This is the right half of the body of a 5.1 kg survey aircraft that lands on its belly. Datum: x to the left from the centre plane, y aft from the nose, z up from the belly; mm.

- Left half: meets it at x = 0, with five pegs 6 across and 6 high at (y, z) 79, 30; 331, 179.5; 495, 26; 644, 148; 644, 80.
- Plywood frame inside: side plate's outer face at x = -85, bulkheads at y = 364 and 489, 3 thick. The battery deck's underside is at z = 23, the camera frame's at z = 33.
- Wing root plate: on a flat at x = -130. An 18 mm sleeve passes at (352, 119), a wing screw with 200 N pull at (306, 117.5), an 8 mm rear joiner at (436, 117). The wing's electrical socket, body 30 x 10 and flange 42 x 20, floats by 1 mm at (394, 118).
- Tail boom: 16 mm, z = 113, in a clamp 60 long centred on y = 665. A key must reach its four screws at y = 645 and 685, z = 98.5 and 127.5.
- Openings on top for battery and parachute, below for a camera tray 102 x 112 at y = 428.
- Let into the top across the centre plane: the battery hatch's latch, 22 x 28 from y = 295, and the parachute lid's hinge, 34 wide, its axis at (624, 172).
- Cooling air must pass through.
- A thrower grips the belly at y = 296 to 356.
- 3,000 a year.

Light weight and rough landings call for moulded foam, and 3,000 a year pays for a mould. It parts on the centre plane, so every inner feature has to draw sideways. Ribs and bosses therefore run right out to the wall.

The wall is 5 mm, with 6 mm ribs under the frame, behind its side plates and round the parachute. The wing screw's 200 N needs more than a thin wall, and more than foam. A 20 mm square pillar fills the space between side plate and root plate, but with only a 6 mm hole for the screw it would have 372 mm², and the foam would see 0.54 MPa. That is too much: moulded polypropylene foam of 60 g/l is already squashed by a quarter at about 0.35 MPa, and the screw would work loose. The pillar's hole is therefore 10.2 mm, for an aluminium tube 10 x 6, 45 long, which stands between side plate and root plate and takes the 200 N on 50 mm², at 4 MPa. The tube weighs 6 g and goes in from outside, before the root plate is glued on.

Behind y = 635 the foam is solid round the boom and its clamp, except for a 26 mm cell between the clamp's two beds. Four tapered holes let the key in from outside. Five sockets, 0.2 mm wider than the pegs, line up the glue joint. Air enters by a slot under the chin and leaves by one under the tail. The finger pocket has a closed floor, so the grip doesn't open the cabin.

The model, in build123d:

```python
"""Right pod half."""

import math
from functools import cache
from build123d import *

EDGE = 3.2  # trailing edges, the least that the foam mould fills
GLUE = 0.1  # bond line round what lies in the foam
SEAM = 0.6  # gap round the hatch
PLY = 3  # frame plywood
INSERT_HOLE = 4
FAR = 150  # reach of a cut that runs right out
POD = [(0, 11, 59, 81, 70, 2, 2), (8, 32, 48, 100, 73, 2.2, 2.3), (30, 61, 33, 124, 79, 2.4, 2.5), (70, 86, 16, 148, 86, 2.5, 2.5),
       (130, 103, 3, 167, 94, 2.5, 2.5), (200, 110, 0, 179, 100, 2.5, 2.4), (280, 110, 0, 185, 104, 2.5, 2.3), (360, 108, 1, 187, 106, 2.4, 2.3),
       (440, 104, 8, 190, 108, 2.4, 2.3), (520, 95, 24, 189, 110, 2.4, 2.3), (590, 80, 46, 179, 112, 2.3, 2.3), (650, 59, 67, 163, 112, 2.3, 2.3),
       (700, 38, 84, 146, 113, 2.2, 2.2), (735, 22, 94, 133, 113, 2, 2), (744, 16, 98, 128, 113, 2, 2)]
POD_WALL, CABIN_END = 5, 635
NOSE_DIMPLE = (18, 3)  # across, deep
GRIP = (38, 296, 356, 18, 12)  # finger pockets for the throw: x of their floor, y from and to, top, radius
FAIRING = (-42, 335, 88, 26)  # its foot on the pod: nose, tail, thickness, thickness at the tail
FAIRING_Z, FAIRING_RISE = 111, 1.7  # the foot rises aft with the pod
SILL_Z = 114  # the hatch's lower edge
HATCH_FRONT = (62, 44, 133)  # y at the sill; y and z on the crown
HATCH_REAR = (229, 292, 185)
HATCH_CORNER = 25
DIMPLE = (117, 232, 119, 12)  # finger dimple: centre and radius
LID_FRONT, LID_REAR, LID_HALF = 361, 620, 63
LID_CORNERS = (42, 60)  # radii in front and behind
LID_LAP = 12
WING_LE, WING_Z = 286, 114
INCIDENCE = 1.5  # leading edge up against boom and tailplane: at 18 m/s the pod flies level with the elevator within a degree of neutral
WING = Pos(0, WING_LE, WING_Z) * Rot(-INCIDENCE, 0, 0)
CHORD, THICK, CAMBER = 236, 27, 7.3
SIDE_X = 130  # the pod's flat for the root plate
PLATE_RIM = 9
BOOM_D = 16
BOOM_Z = 113
LATCH_Y, LATCH_Z = 295, 186
LATCH = (22, 28, 7.4)  # case: width, length, height
LATCH_WALL = 1.5
STRIKER = (35, 2, 12)
LUG_Z = 173
TONGUE = (30, 55, 27.5)  # width, length, slope
TONGUE_AT = Pos(0, 42, 117) * Rot(TONGUE[2], 0, 0)
LID_AT = Pos(0, 624, 172.2) * Rot(-16, 0, 0) * Rot(0, 0, 180)  # on the hinge's axis: y runs ahead along the skin, z out of it
LID_HINGE_W = 34
LID_LEAF = 16
HOOK_BASE = (34, 358, 390, 184, 2.5)
CATCH_ROOM = 395
FRAME_X = 85
DECK_Z = 23
TRAY_Z = 30
FLOOR_Z = 138
FRAME_Z, FLOOR_TOP = TRAY_Z + PLY, FLOOR_Z + PLY
BULKHEAD_Y = (364, 489)
DECK = [(40, 86), (50, 120), (50, BULKHEAD_Y[0])]
TRAY = (102, 112)
TRAY_R = 8
BULKHEAD = [(54, DECK_Z), (74, 38), (FRAME_X - PLY, 56), (FRAME_X - PLY, FLOOR_Z)]
REAR_BULKHEAD = [(54, FRAME_Z), (74, 56), (FRAME_X - PLY, 78), (FRAME_X - PLY, FLOOR_Z)]
FOAM_RIB, BATTERY_STOP = 6, (72, 40)  # the stop ahead of the deck: its front, its top
DECK_RIBS, SIDE_RIBS, BAY_RIBS = (107, 152, 197, 243, GRIP[1] - 3, BULKHEAD_Y[0]), (262, 366, 490), (LID_FRONT - 2, 425, 490, 545)
LATCH_BOSS, HINGE_BOSS_Y, COAMING_END = (276, 338), 606, 504
LOCK_PILLAR = 20  # a square boss round the wing lock's tube
PEGS, PEG_D, PEG_H = [(79, 30), (331, 179.5), (495, 26), (644, 148), (644, 80)], 6, 6
VENTS = [(52, 72), (545, 580)]  # cooling air in under the chin, out under the tail
CAMERA_Y = 428
SPAR_Z = 6.5
MAIN_Y = 66
MAIN_D = 16
REAR_Y = 150
REAR_D = 8
SLEEVE_WALL = 1
SLEEVE_D = MAIN_D + 2 * SLEEVE_WALL
LOCK_Y = 20
LOCK_Z = 4
LOCK_TUBE_D = 10  # aluminium tube round the wing lock, which carries its pull from the side plate to the root plate
PLUG_Y = 108
PLUG_Z = 7
PLUG_BODY = (14, 30, 10)
SOCKET_FLANGE = (1.5, 42, 20)
SOCKET_FLOAT = 1
CLAMP_Y, CLAMP_L, CLAMP_W, CLAMP_WALL, CLAMP_GAP, CLAMP_HOLES, CLAMP_BOSS = 665, 60, 39, 3, 3.2, (40, 29), 2.4
CLAMP_CELL = 26  # the foam is hollow for this length between the clamp's two beds
KEY = (3, 30, 2)


def block(x0, x1, y0, y1, z0, z1):
    return Solid.make_box(x1 - x0, y1 - y0, z1 - z0, Plane((x0, y0, z0)))


def bar(start, way, d, length, end_d=None):
    """A round bar from start along way; with end_d, a cone."""
    plane = Plane(start, z_dir=way)
    return Solid.make_cone(d / 2, end_d / 2, length, plane) if end_d else Solid.make_cylinder(d / 2, length, plane)


def prism(plane, corners, a, b):
    """The polygon on that plane, from a to b along its normal."""
    return Solid.extrude(plane.offset(a) * Face(Wire.make_polygon(corners)), plane.z_dir * (b - a))


def both_sides(half):
    """A symmetric outline from its half at x >= 0."""
    return [*half, *((-x, y) for x, y in reversed(half) if x)]


def in_wing(y, z=SPAR_Z):
    """The aircraft's y and z of a place in the wing's frame."""
    return tuple((WING * Pos(0, y, z)).position)[1:]


def mirrored(shape):
    with BuildPart() as other:
        mirror(shape, about=Plane.YZ)
    return other.part


def even(rows, count):
    """Rows at even steps, on curves that pass through the given ones and never overshoot them."""
    steps = [math.hypot(b[0] - a[0], max(abs(v - u) for u, v in zip(a[1:4], b[1:4]))) for a, b in zip(rows, rows[1:])]
    rates = [[(v - u) / h for u, v in zip(a, b)] for a, b, h in zip(rows, rows[1:], steps)]
    slopes = [rates[0], *([2 * p * q / (p + q) if p * q > 0 else 0 for p, q in zip(a, b)] for a, b in zip(rates, rates[1:])), rates[-1]]
    out = []
    for i in range(count):
        s, k = i * sum(steps) / (count - 1), 0
        while k < len(steps) - 1 and s > steps[k]:
            s, k = s - steps[k], k + 1
        t, h = s / steps[k], steps[k]
        out.append([(1 + 2 * t) * (1 - t) ** 2 * a + t * (1 - t) ** 2 * h * p + t * t * (3 - 2 * t) * b + t * t * (t - 1) * h * q
                    for a, b, p, q in zip(rows[k], rows[k + 1], slopes[k], slopes[k + 1])])
    return out


def spindle(rows, count, grow=0.0, x=0.0, short=(0, 0)):
    """A smooth body along y through rounded sections, grown outward by grow, and so many sections short at its ends."""
    rows, rings = even(rows, count), []
    for k, (y, half, z0, z1, mid, above, below) in list(enumerate(rows))[short[0]:count - short[1]]:
        a, b = rows[max(k - 1, 0)], rows[min(k + 1, count - 1)]
        side, down, up = (grow * min(math.hypot(1, (b[i] - a[i]) / (b[0] - a[0])), 2) for i in (1, 2, 3))
        points = []
        for angle in range(210, 570, 15):
            c, s = math.cos(math.radians(angle)), math.sin(math.radians(angle))
            n, high = (above, z1 + up - mid) if s > 0 else (below, mid - z0 + down)
            r = (abs(c) ** n + abs(s) ** n) ** (-1 / n)
            points.append(Vector(x + (half + side) * r * c, y, mid + high * r * s))
        rings.append(Wire(Edge.make_spline(points, periodic=True, parameters=list(range(25)))))
    return Solid.make_loft(rings)


def aerofoil(nose, tail, thick, camber=0.0, grow=0.0, edge=EDGE, steps=range(-10, 11)):
    """Points from the trailing edge over the top, round the nose and back."""
    def at(t):
        s, q = t * t, abs(t) ** 1.5
        half = 5 * thick * (0.2969 * abs(t) - 0.126 * s - 0.3516 * s ** 2 + 0.2843 * s ** 3 - 0.1036 * s ** 4) + edge / 2 * abs(t)
        return Vector(nose + (tail - nose) * s, 4 * camber * q * (1 - q) - math.copysign(half, t))
    points = []
    for k in steps:
        way = (at(k / 10 + 1e-3) - at(k / 10 - 1e-3)).normalized()
        points.append(at(k / 10) + Vector(way.Y, -way.X) * grow)
    return points


def section(plane, points):
    """The closed outline of an aerofoil on that plane."""
    points = [plane.from_local_coords(p) for p in points]
    return Wire([Edge.make_spline(points, parameters=list(range(len(points)))), Edge.make_line(points[-1], points[0])])


@cache
def pod_skin(grow=0.0):
    return spindle(POD, 36, grow)


def dimple(side):
    x, y, z, r = DIMPLE
    return Pos(side * x, y, z) * Rot(0, 0, 90 - 90 * side) * Solid.make_sphere(r)


def cabin_ribs():
    """Ribs under the deck, behind the side plates and round the parachute, and bosses; each runs out to the wall, so that the core draws."""
    rib, top, (x, y, z, r) = FOAM_RIB / 2, 2 * FAR, DIMPLE
    whole = [(BATTERY_STOP[0], DECK[0][1] - GLUE, 0, BATTERY_STOP[1]), (BULKHEAD_Y[0] + rib, COAMING_END, 0, FRAME_Z), (*LATCH_BOSS, LUG_Z, top), (HINGE_BOSS_Y, CABIN_END, FLOOR_TOP, top)]
    whole += [(at - rib, at + rib, 0, DECK_Z) for at in DECK_RIBS] + [(at - rib, at + rib, FLOOR_TOP, top) for at in BAY_RIBS]
    outer = [(GRIP[0] - POD_WALL, GRIP[1], BULKHEAD_Y[0], 0, DECK_Z), (x - r - POD_WALL, y - r - 4, y + r + 4, z - r - 3, z + 30)]
    outer += [(FRAME_X, at - rib, at + rib, 0, FLOOR_TOP) for at in SIDE_RIBS]
    outer += [(FRAME_X, *(at + way * LOCK_PILLAR / 2 for at in in_wing(LOCK_Y, LOCK_Z) for way in (-1, 1)))]
    return [TONGUE_AT * block(-FAR, FAR, -FAR, TONGUE[1] + 4, 0, FAR), *(block(-FAR, FAR, *box) for box in whole), *(block(a, b, *box) for at, *box in outer for a, b in ((at, FAR), (-FAR, -at)))]


@cache
def cabin():
    """The room in the pod, which runs out into the left fairing, and a cell between the two beds of the boom's clamp."""
    with BuildPart() as room:
        add(spindle(POD, 36, -POD_WALL, short=(1, 3)))
        add(WING * Solid.extrude(Face(section(Plane.YZ.offset(FRAME_X / 2), aerofoil(0, CHORD - 4, THICK, CAMBER, PLATE_RIM + 2 - POD_WALL))), (SIDE_X - POD_WALL - SOCKET_FLANGE[0] - FRAME_X / 2, 0, 0)))
        add([block(-FAR, FAR, a, b, 0, 2 * FAR) for a, b in ((CABIN_END, CLAMP_Y - CLAMP_CELL / 2), (CLAMP_Y + CLAMP_CELL / 2, POD[-1][0]))], mode=Mode.SUBTRACT)
        add(cabin_ribs(), mode=Mode.SUBTRACT)
    return room.part


def pod_side(y, z):
    """The x of the pod's left side."""
    rows = even(POD, 36)
    a, b = next((a, b) for a, b in zip(rows, rows[1:]) if b[0] > y)
    _, half, z0, z1, mid, above, below = (u + (v - u) * (y - a[0]) / (b[0] - a[0]) for u, v in zip(a, b))
    n, high = (above, z1 - mid) if z > mid else (below, mid - z0)
    return half * (1 - abs((z - mid) / high) ** n) ** (1 / n)


def fairing():
    """The wing's fairing rises from just under the pod's skin and curves out to the root plate."""
    nose, tail, thick, edge = FAIRING
    foot = [Vector(WING_LE, FAIRING_Z) + p.rotate(Axis.Z, FAIRING_RISE) for p in (*aerofoil(nose, tail, thick, CAMBER, edge=edge), Vector(tail + edge / 2, 0))]
    flat = [Vector(in_wing(p.X, p.Y)) for p in (*aerofoil(0, CHORD + 1, THICK, CAMBER, PLATE_RIM + 2), Vector(CHORD + PLATE_RIM - 2, 0))]

    def ring(t, x=None):
        places = [(p.X, p.Y) for p in (b + (a - b) * (1 - t) * (1 - 0.7 * t) for a, b in zip(foot, flat))]
        points = [Vector(x or (pod_side(y, z) - 1.5) * (1 - t * t) + SIDE_X * t * t, y, z) for y, z in places]
        return Wire(Edge.make_spline(points, periodic=True, parameters=list(range(len(points) + 1))))
    rings, root = [ring(k / 6) for k in range(7)], ring(0, 30)
    return Solid(Shell([Face(root), *Shell.make_loft([root, rings[0]], ruled=True).faces(), *Shell.make_loft(rings).faces(), Face(rings[-1])]))


def grip_pocket():
    x, front, rear, top, r = GRIP
    with BuildPart() as pocket:
        with BuildSketch(Plane.YZ.offset(x)):
            with Locations(((front + rear) / 2, 0)):
                RectangleRounded(rear - front, 2 * top, r)
        extrude(amount=FAR)
    return pocket.part


@cache
def pod_form():
    """The left half of the pod with its wing fairing, solid."""
    with BuildPart() as form:
        add(pod_skin())
        add(fairing())
        add([dimple(1), grip_pocket()], mode=Mode.SUBTRACT)
        split(bisect_by=Plane.YZ)
    return form.part


def hatch_zone(gap):
    """All that lies above the sill between the hatch's seams, drawn in by gap."""
    (y0, y1, z1), (y2, y3, z3) = HATCH_FRONT, HATCH_REAR
    lean = lambda a, b, z, top: a + (b - a) * (top - SILL_Z) / (z - SILL_Z)
    top = z3 + 15
    seams = [(y0 + gap, SILL_Z), (y2 - gap, SILL_Z), (lean(y2, y3, z3, top) - gap, top), (lean(y0, y1, z1, top) + gap, top)]
    lug = STRIKER[0] / 2 + SEAM - gap
    with BuildPart() as zone:
        with BuildSketch(Plane.YZ) as side:
            Polygon(*seams, align=None)
            fillet(side.vertices().group_by(Axis.Y)[0], HATCH_CORNER)
        extrude(amount=FAR, both=True)
        add(block(-lug, lug, y2, LATCH_Y - gap, z3 - 30, top))
    return zone.part


def tray_zone(grow, top):
    """The camera tray's outline, grown by grow, from below the belly up to top."""
    with BuildPart() as zone:
        with BuildSketch(Plane.XY.offset(top)):
            with Locations((0, CAMERA_Y)):
                RectangleRounded(TRAY[0] + 2 * grow, TRAY[1] + 2 * grow, TRAY_R + grow)
        extrude(amount=-top - 20)
    return zone.part


def lid_zone(inset, floor):
    """The lid's outline, drawn in by inset, from the height floor upward."""
    with BuildPart() as zone:
        with BuildSketch(Plane.XY.offset(floor)) as plan:
            with Locations((0, (LID_FRONT + LID_REAR) / 2)):
                Rectangle(2 * (LID_HALF - inset), LID_REAR - LID_FRONT - 2 * inset)
            fillet(plan.vertices().group_by(Axis.Y)[0], LID_CORNERS[0] - inset)
            fillet(plan.vertices().group_by(Axis.Y)[-1], LID_CORNERS[1] - inset)
        extrude(amount=100)
    return zone.part


def frame_seats():
    """Grooves in the foam where the bulkheads' edges reach it."""
    return [prism(Plane.XZ, both_sides(half), -y - PLY - GLUE, -y + GLUE) for half, y in zip((BULKHEAD, REAR_BULKHEAD), BULKHEAD_Y)]


def nose_dimple():
    across, deep = NOSE_DIMPLE
    r = (across ** 2 / 4 + deep ** 2) / (2 * deep)
    return Pos(0, deep - r, POD[0][4]) * Rot(0, 0, -90) * Solid.make_sphere(r)


def socket_room():
    """The wing socket floats here, its flange trapped under the root plate."""
    around = lambda x0, size: block(x0, FAR, *(at + way * (full / 2 + SOCKET_FLOAT) for at, full in zip((PLUG_Y, PLUG_Z), size[1:]) for way in (-1, 1)))
    return [WING * around(FRAME_X, PLUG_BODY), WING * around(SIDE_X - SOCKET_FLANGE[0] - 2 * GLUE, SOCKET_FLANGE)]


def clamp_screws():
    return [(CLAMP_Y + i * CLAMP_HOLES[0] / 2, BOOM_Z + k * CLAMP_HOLES[1] / 2) for i in (-1, 1) for k in (-1, 1)]


def pod_rooms():
    """All that is cut from the left half's solid form, with the seats of hatch, latch and lid."""
    (w, length, h), half, (hook_w, hook_y, _, hook_z, _) = LATCH, LID_HINGE_W / 2 + 2 * GLUE, HOOK_BASE
    flange, (y0, y1) = CLAMP_GAP / 2 + CLAMP_WALL + CLAMP_BOSS, (CLAMP_Y - CLAMP_L / 2 - GLUE, CLAMP_Y + CLAMP_L / 2 + GLUE)
    side = lambda y, z, d: WING * bar((FRAME_X - 5, y, z), (1, 0, 0), d, FAR)
    rooms = [cabin(), hatch_zone(0), lid_zone(LID_LAP, FLOOR_TOP), tray_zone(SEAM, FRAME_Z), nose_dimple(), *frame_seats()]
    rooms += [TONGUE_AT * block(-TONGUE[0] / 2 - 1, TONGUE[0] / 2 + 1, -1, 30, -10, GLUE)]
    rooms += [block(-w / 2 - GLUE, w / 2 + GLUE, LATCH_Y - 1, LATCH_Y + length + GLUE, LATCH_Z - h - LATCH_WALL, 2 * FAR)]
    rooms += [LID_AT * cut for cut in (block(-half, half, -4.2, LID_LEAF + 4, -5.5, 20), block(-half, half, -0.5 - GLUE, 0.5 + GLUE, -LID_LEAF - 2 - GLUE, 0), block(-10, 10, 0, 3.6, -15, 0))]
    rooms += [block(-hook_w / 2 - 0.5, hook_w / 2 + 0.5, hook_y - 0.5, CATCH_ROOM, hook_z, 2 * FAR), block(-22, 22, LID_FRONT + 1, CATCH_ROOM, FLOOR_TOP, 2 * FAR)]
    rooms += [block(-12, 12, a, b, -20, 70) for a, b in VENTS]
    rooms += [side(MAIN_Y, SPAR_Z, SLEEVE_D + 2 * GLUE), side(REAR_Y, SPAR_Z, REAR_D + 2), side(LOCK_Y, LOCK_Z, LOCK_TUBE_D + 2 * GLUE), *socket_room()]
    rooms += [bar((0, CABIN_END - 5, BOOM_Z), (0, 1, 0), BOOM_D + 0.4, FAR), block(-KEY[0] / 2 - 0.3, KEY[0] / 2 + 0.3, CLAMP_Y, POD[-1][0] + 5, BOOM_Z, BOOM_Z + BOOM_D / 2 + KEY[2] + 0.3)]
    rooms += [bar((0, y0, BOOM_Z), (0, 1, 0), BOOM_D + 2 * CLAMP_WALL + 2 * GLUE, y1 - y0), block(-flange, flange, y0, y1, BOOM_Z - CLAMP_W / 2 - GLUE, BOOM_Z + CLAMP_W / 2 + GLUE)]
    return rooms + [bar((0, y, z), (1, 0, 0), INSERT_HOLE, flange + 2) for y, z in clamp_screws()]


def pod_pegs(way, play=0.0):
    return [bar((-way, y, z), (way, 0, 0), PEG_D + play, PEG_H + 1 + play, PEG_D - 1.5 + play) for y, z in PEGS]


def right_pod_holes():
    """Sockets for the pegs, and a way for the key to the clamp's screws; as on the left, before the mirror."""
    return [*pod_pegs(1, 2 * GLUE), *(bar((0, y, z), (1, 0, 0), 7.2, FRAME_X, 6) for y, z in clamp_screws())]


@cache
def pod_shell():
    with BuildPart() as shell:
        add(pod_form())
        add(pod_rooms(), mode=Mode.SUBTRACT)
    return shell.part


with BuildPart() as half:
    add(pod_shell())
    add(right_pod_holes(), mode=Mode.SUBTRACT)

result = mirrored(half.part)
```
